- Job: close the top, front and both ends of a 1U cable modem, and look good.
- Datum: middle of the 80 mm deep footprint, underside; x right, y rear, z up (mm). Front face y=−40. Rack opening 450 x 44.45.
- Tray inside: 440 wide; front lap, underside z=1, y=−36 to −29.5. Threads: M2 x=0/±90/±180, y=−33.5 below; M2 on ends y=−34.2, z=7.65/36.05; M3 on ends y=−10, z=9.35.
- Ears screw through to M4 threads, y=−22.5/2.5, z=9.35/34.35; an M5 thread, y=−9, z=21.85, stays reachable.
- Flush in the front: touch glass 22.8 square, x=−205, z=21.85; jack 16.8x13.4, x=173.3, z=15.8, its shell's spring tabs pressing on the front from behind. Behind it: 2.6 mm reset plunger, x=206, z=5.75, for a paper clip.
- Rear panel's ledge: z=42.7, y=32 to 38. A spring strip, spot-welded under the top at y=20 to 27.5, presses the ledge up to it.
- Mains inside, so the cover is earthed: a lead ends on an M4 stud, welded behind the front at x=−184, z=11.
- 100 N on top. Vents at most 2 mm wide; signals to 1218 MHz.
- Yearly need: 50,000.

Glass and jack stand in the front's openings, so this part has to arrive from the front. I make top, ends and front from one sheet of galvanised steel, 1.0 mm, in a progressive die, and paint it. The paint goes on the outside only, and the inside stays bare zinc: the earth stud, the jack's tabs, the ledge and the tray's lap need metal on metal. A painted joint along the ledge would be a 440 mm slot, and one along the lap would have only its screws to bridge it.

The front has 9.5 mm returns. The lower one slides under the tray's lap, and the side ones carry the front M2 screws. Seams of 0.2 mm part the side returns from the ends. The top stops at y=38.2, resting on the rear panel's ledge.

The window is 23.4 square and the jack opening 17.4 x 14, which leaves 0.3 mm all round. The reset hole is 2 mm, smaller than the plunger behind it.

Five vents of 74.5 x 1.6 mm sit high in the front. One long slot would resonate in the signal band; at 74.5 mm the half-wave lies at 2 GHz. Their middle lies at z=38, which leaves 3.1 mm flat between them and the start of the top's bend. At z=40.1 only 1 mm would be left, and the bend would pull slots of this length out of shape. Countersinks are 0.7 deep, so 0.3 mm of sheet remains below each cone.

CAD program (CadQuery, mm):

```python
"""Cover."""

import cadquery as cq

L, D, H = 442.4, 80, 43.7
FRONT, REAR, MID = -D / 2, D / 2, H / 2
T, R = 1, 0.8  # case sheet and its inside bend radius
BEND = R + T
RELIEF = BEND + 0.5  # a wall grows wider than its bend from here on
SEAM = 0.2
WRAP = 9.5  # returns of the front
COVER_Y = FRONT + WRAP + SEAM
VENTS, VENT_H, VENT_WEB, VENT_X = 5, 1.6, 3, 7.1
FRONT_VENT, FRONT_VENT_Z = 74.5, 38  # low enough that the top's bend doesn't distort the slots
NIB_W, NIB_H = 1.5, 0.6  # two nibs divide each front slot in thirds
SCREEN_X, WINDOW, WINDOW_R = -205, 23.4, 2
JACK_X, JACK_Z, JACK_CUT = 173.3, 15.8, (17.4, 14)
RESET_X, RESET_Z, RESET_D = 206, 6, 2
PANEL_SCREWS = [(-34.2, MID + s * 14.2) for s in (-1, 1)]  # y, z
FLOOR_SCREWS = [(90 * i, -33.5) for i in range(-2, 3)]  # they tie the floor to the front
CSK_M2, CSK_M3, CSK_DEPTH = 4, 6.5, 0.7  # countersinks
EAR_Y, EAR_PITCH, EAR_CLEAR = -10, 25, 5.2  # seat of a rack ear, four M4 x 8 on a square; the ears are packed loose
EAR_HOLES = [(EAR_Y + a * EAR_PITCH / 2, MID + b * EAR_PITCH / 2) for a in (-1, 1) for b in (-1, 1)]
RAIL_HOLE, RAIL_CLEAR = (-9, MID), 8.2
END_SCREW = (EAR_Y, MID - EAR_PITCH / 2)


def vent_middles(length):
    return [VENT_X + (i - (VENTS - 1) / 2) * (length + VENT_WEB) for i in range(VENTS)]


def block(xs, ys, zs):
    """A box between two x, two y and two z."""
    size = [abs(v[1] - v[0]) for v in (xs, ys, zs)]
    return cq.Workplane("XY").box(*size).translate(tuple(sum(v) / 2 for v in (xs, ys, zs)))


def channel(span, run, h, t, r):
    """A sheet on z = 0 along y with its two long sides folded up."""
    standing = (True, True, False)
    outer = cq.Workplane("XY").box(span, run, h, centered=standing).edges("|Y and <Z").fillet(r + t)
    inner = (
        cq.Workplane("XY", origin=(0, 0, t))
        .box(span - 2 * t, run, h - t, centered=standing)
        .edges("|Y and <Z")
        .fillet(r)
    )
    return outer.cut(inner)


def pan(length, width, end_h, side_h, t=T, r=R):
    """A sheet on z = 0 with four walls folded up; outside sizes."""
    ends = channel(length, width - 2 * (r + t), end_h, t, r)
    sides = channel(width, length - 2 * (r + t), side_h, t, r).rotate((0, 0, 0), (0, 0, 1), 90)
    return ends.union(sides)


def countersinks(body, places, d):
    return body.pushPoints(places).cskHole(d - 2 * CSK_DEPTH, d, 90, depth=T)


edge, back, skirt = L / 2 - T, FRONT + WRAP, H - RELIEF
top = pan(L, D, H, WRAP).rotate((0, 0, 0), (0, 1, 0), 180).translate((0, 0, H))
face = pan(L, H, WRAP, WRAP).rotate((0, 0, 0), (1, 0, 0), -90).translate((0, FRONT, MID))
cover = top.union(face)  # a bend relief at each front corner
cover = cover.cut(block((-L, L), (REAR - BEND, REAR), (0, H)))
for s in (-1, 1):  # the ends lap over the rear panel's edges, and a seam parts them from the front's returns
    end = (s * edge, s * L / 2)
    cover = (
        cover.union(block(end, (COVER_Y, REAR), (0, skirt)))
        .cut(block(end, (back, COVER_Y), (0, skirt)))
        .cut(block(end, (FRONT + BEND, back), (skirt - SEAM, skirt)))
        .cut(block((s * (L / 2 - BEND), end[1]), (FRONT + BEND, FRONT + BEND + SEAM), (skirt, H)))
        .cut(block(end, (FRONT, FRONT + RELIEF), (0, BEND)))
        .cut(block(end, (FRONT, back), (0, T + SEAM)))
    )
cover = cover.union(block((-edge, edge), (FRONT + RELIEF, back), (0, T)))

front = cq.Workplane("XZ", origin=(0, FRONT, 0))
vents = (
    front.pushPoints([(x, FRONT_VENT_Z) for x in vent_middles(FRONT_VENT)])
    .rect(FRONT_VENT, VENT_H)
    .extrude(-T)
    .edges("|Y")
    .fillet(0.5)
)
nibs = (
    front.pushPoints(
        [
            (x + s * FRONT_VENT / 6, FRONT_VENT_Z + (VENT_H - NIB_H) / 2)
            for x in vent_middles(FRONT_VENT)
            for s in (-1, 1)
        ]
    )
    .rect(NIB_W, NIB_H)
    .extrude(-T)
)
window = front.moveTo(SCREEN_X, MID).rect(WINDOW, WINDOW).extrude(-T).edges("|Y").fillet(WINDOW_R)
jack = front.moveTo(JACK_X, JACK_Z).rect(*JACK_CUT).extrude(-T).edges("|Y").fillet(0.5)
reset = front.moveTo(RESET_X, RESET_Z).circle(RESET_D / 2).extrude(-T)
cover = cover.cut(vents.cut(nibs)).cut(window).cut(jack).cut(reset)

for s in (-1, 1):
    outside = cq.Workplane(cq.Plane(origin=(s * L / 2, 0, 0), xDir=(0, s, 0), normal=(s, 0, 0)))
    cover = (
        cover.copyWorkplane(outside)
        .pushPoints([(s * y, z) for y, z in EAR_HOLES])
        .hole(EAR_CLEAR, depth=T)
        .pushPoints([(s * RAIL_HOLE[0], RAIL_HOLE[1])])
        .hole(RAIL_CLEAR, depth=T)
    )
    cover = countersinks(cover, [(s * y, z) for y, z in PANEL_SCREWS], CSK_M2)
    cover = countersinks(cover, [(s * END_SCREW[0], END_SCREW[1])], CSK_M3)

underside = cq.Workplane(cq.Plane(origin=(0, 0, 0), xDir=(1, 0, 0), normal=(0, 0, -1)))
cover = countersinks(cover.copyWorkplane(underside), [(x, -y) for x, y in FLOOR_SCREWS], CSK_M2)

result = cover
```
